The gears in each knuckle of a prosthetic hand need a cover that moves with the digit. A technician must get it off without removing a screw. Positions are from the knuckle pivot.

- Pivot pin: 3 mm in diameter and 14 mm long, its ends 7 mm either side of the middle. Round hubs of 4.2 mm stand on the bracket as far as 6.2 mm.
- The motor's axis lies 15 mm above the pivot. A metal seam plate, round over the motor with a 7.8 mm radius, begins 2.2 mm ahead of the pivot. The cover should run flush into it.
- A motor lead is coiled round each hub, out to 6 mm from the middle, and must not be rubbed.
- The digit bends 90°, and the cover passes under a fixed hood with an 8.5 mm inside radius.
- Behind the pivot the bracket has two limbs. The upper one's top is flat, 7.35 mm above the pivot and 12.4 mm wide, and runs from 7 to 16.3 mm behind it.
- The underside stays open toward the knuckle's block, which has round cheeks of 7.8 mm radius about the pivot. Behind them, with the digit open, the block's top lies 7.37 mm below the pivot, parallel to the motor.
- 1,250 a year.

Turning the seam plate's outline about the pivot gives a shape that keeps its place under the hood at every angle. The cap is therefore a 109° piece of a ring of 22.8 mm outer radius with a 1.2 mm wall.

It snaps onto what is already there. Two eyes fit over the ends of the pivot pin, which reach 0.7 mm into them. Ramps ahead of the eyes spread the cheeks as the cap is pushed on. PA12 is tough enough to spring that far again and again, and sintering forms the undercuts without a mould. The eyes are reamed in line afterwards.

A boss round each eye faces the bracket's hub with 0.1 mm of play. This centres the cap and keeps its wall off the coiled lead.

Two small ledges inside rest on the bracket and keep the seam shut. Behind 70° of arc the crown steps down by 0.7 mm, where it runs under the hood.

The model, in FreeCAD:

```python
"""Knuckle cap."""

import FreeCAD as App
import Part
from FreeCAD import Vector

PY = Vector(0, 1, 0)
NY = Vector(0, -1, 0)
SIDES = (1, -1)
WORM_MODULE = 0.7
WHEEL_TEETH = 25
WORM_PITCH_D = 8
WHEEL_SHIFT = 0.4
WORM_X = -WORM_MODULE * (WHEEL_TEETH / 2 + WHEEL_SHIFT) - WORM_PITCH_D / 2
THRUST_Z = 4
BUSH_L = 2.8
LIMB_IN = THRUST_Z + 0.55  # thrust washer and end play
LIMB_OUT = LIMB_IN + BUSH_L
MOTOR_Z = 15
SPINDLE_D, SPINDLE_L, LUG_R = 3, 14, 3
CHEEK_R = 7.8
SEAM_X = 3
SEAM_T = 0.8
BRACKET_W = 12.4
CAP_R, CAP_WALL, CAP_ARC, CAP_STEP = 7.8, 1.2, 70, 0.7  # behind that arc the crown steps down, where it runs under the hood
COIL_HUB_D = 4.2
CAP_BOSS_Y = BRACKET_W / 2 + 0.1


def slab(x0, x1, y0, y1, z0, z1):
    return Part.makeBox(abs(x1 - x0), abs(y1 - y0), abs(z1 - z0), Vector(min(x0, x1), min(y0, y1), min(z0, z1)))


def prism(points, direction):
    return Part.Face(Part.makePolygon(points + points[:1])).extrude(direction)


def knuckle_outline(radius, drop=0.0):
    """The section of the cap, which matches the seam plate: round over the motor, straight down to z = 0."""
    z = MOTOR_Z - drop
    left, right = Vector(0, -radius, z), Vector(0, radius, z)
    crown = Part.Arc(right, Vector(0, 0, z + radius), left).toShape()
    sides = Part.makePolygon([left, Vector(0, -radius, 0), Vector(0, radius, 0), right])
    return Part.Face(Part.Wire([crown] + sides.Edges))


def cap_body(radius, step_at):
    crown = knuckle_outline(radius).revolve(Vector(0, 0, 0), NY, step_at)
    stepped = knuckle_outline(radius, CAP_STEP).revolve(Vector(0, 0, 0), NY, 150)
    front = knuckle_outline(radius).extrude(Vector(SEAM_X - SEAM_T, 0, 0))
    return crown.fuse(stepped).removeSplitter().fuse(front).removeSplitter()


cap = cap_body(CAP_R, CAP_ARC)

# open toward the block
opening = [
    (-24, -LIMB_OUT + 0.1),
    (-24, -24),
    (0, -24),
    (0, 1.6),
    (-CHEEK_R - 0.5, 1.6),
    (-CHEEK_R - 0.5, -LIMB_OUT + 0.1),
]
cap = cap.cut(prism([Vector(x, CAP_R, z) for x, z in opening], NY * (2 * CAP_R)))
cap = cap.fuse(Part.makeCylinder(LUG_R, 2 * CAP_R, Vector(0, -CAP_R, 0), PY)).removeSplitter()
cap = cap.cut(cap_body(CAP_R - CAP_WALL, CAP_ARC - 3))
cap = cap.cut(slab(-LUG_R, LUG_R, CAP_WALL - CAP_R, CAP_R - CAP_WALL, -LUG_R, LUG_R)).removeSplitter()

for s in SIDES:  # ledges that lie on the upper limb keep the seam shut
    cap = cap.fuse(slab(WORM_X - 1.5, WORM_X + 4, s * 4.4, s * (CAP_R - 0.6), LIMB_OUT, LIMB_OUT + CAP_WALL))

for s in SIDES:  # each eye has a boss toward its hub, and a ramp on which it springs 0.7 over the spindle's end
    cap = cap.fuse(Part.makeCylinder(COIL_HUB_D / 2, CAP_WALL, Vector(0, s * CAP_BOSS_Y, 0), Vector(0, s, 0)))
    ramp = [
        Vector(SPINDLE_D / 2 + 0.2, s * CAP_BOSS_Y, -LUG_R),
        Vector(LUG_R + 0.1, s * CAP_BOSS_Y, -LUG_R),
        Vector(LUG_R + 0.1, s * SPINDLE_L / 2, -LUG_R),
    ]
    cap = cap.cut(prism(ramp, Vector(0, 0, 2 * LUG_R)))

cap = cap.cut(Part.makeCylinder(SPINDLE_D / 2, 2 * CAP_R, Vector(0, -CAP_R, 0), PY))

result = cap.removeSplitter()
Part.show(result)
```
